- Job: the deck of a servo tray that is glued into a model glider's fuselage.
- Datum: middle of the front edge, top face.
- A servo case, 39.8 mm long, lies centred on top and reaches 40.7 mm back. A 1 mm chamfer on its rear edge just clears the fuselage skin, which stands 0.5 mm above the top face there.
- Two end blocks stand on top, 20 to 32 mm out to each side and 1.6 to 25.8 mm back. Each is placed by two 2 mm dowels, 24.5 mm out, at 4.5 and 22 mm back.
- A rib, 66 mm long and 7 mm thick, runs under the front edge.
- The rear edge rests on the fuselage skin, which rises at about 26° from level.
- Load: a strap pulls each block up with 30 N, 6.85 mm outside the line where the servo presses down.
- Dry, sometimes damp air. 2,000 a year.
- The whole tray must cost under 5 euros.

The plate has to be light, cheap and easy to glue to bare wood, so it is plywood, sawn from strip that already has its bevel. At 66 mm it matches the rib and leaves 1 mm outside each block.

Thickness is 1.5 mm. The strap's pull bends the plate with 30 × 6.85 = 206 N·mm; over a 39 mm width that is 206 / 14.6 = 14 MPa, low for birch plywood with its face grain along the 66 mm, even without the rib's help. Across the grain, three-ply can fail at little over 10 MPa, so the strip must have its face grain lengthwise.

The plate is 39 mm deep, so the servo overhangs by 1.7 mm. The underside is bevelled over the last 2.5 mm and rises 1.2 mm, which matches the skin's 26°. A 0.3 mm land keeps the edge from being a feather.

Four 2.05 mm holes, drilled in a jig, take the dowels with room for glue. They set the distance between the blocks, so no measuring is needed at assembly.

The part in build123d (millimetres):

```python
"""Plate. The origin is the middle of the front edge on the underside; the top face is at z = 1.5."""

from build123d import *

TRAY_L = 66
PLATE_W, PLATE_T = 39, 1.5
BEVEL_W, BEVEL_LAND = 2.5, 0.3  # the rear edge lies against the fuselage wall
DOWEL_HOLE = 2.05
DOWEL_X = 24.5
DOWEL_YS = (4.5, 22)
PLATE_SECTION = [(0, 0), (PLATE_W - BEVEL_W, 0), (PLATE_W, PLATE_T - BEVEL_LAND), (PLATE_W, PLATE_T), (0, PLATE_T)]
DOWELS = [(s * DOWEL_X, y) for s in (-1, 1) for y in DOWEL_YS]

with BuildPart() as plate:
    with BuildSketch(Plane.YZ):
        Polygon(*PLATE_SECTION, align=None)
    extrude(amount=TRAY_L / 2, both=True)
    with Locations(*DOWELS):
        Hole(DOWEL_HOLE / 2)

result = plate.part
```
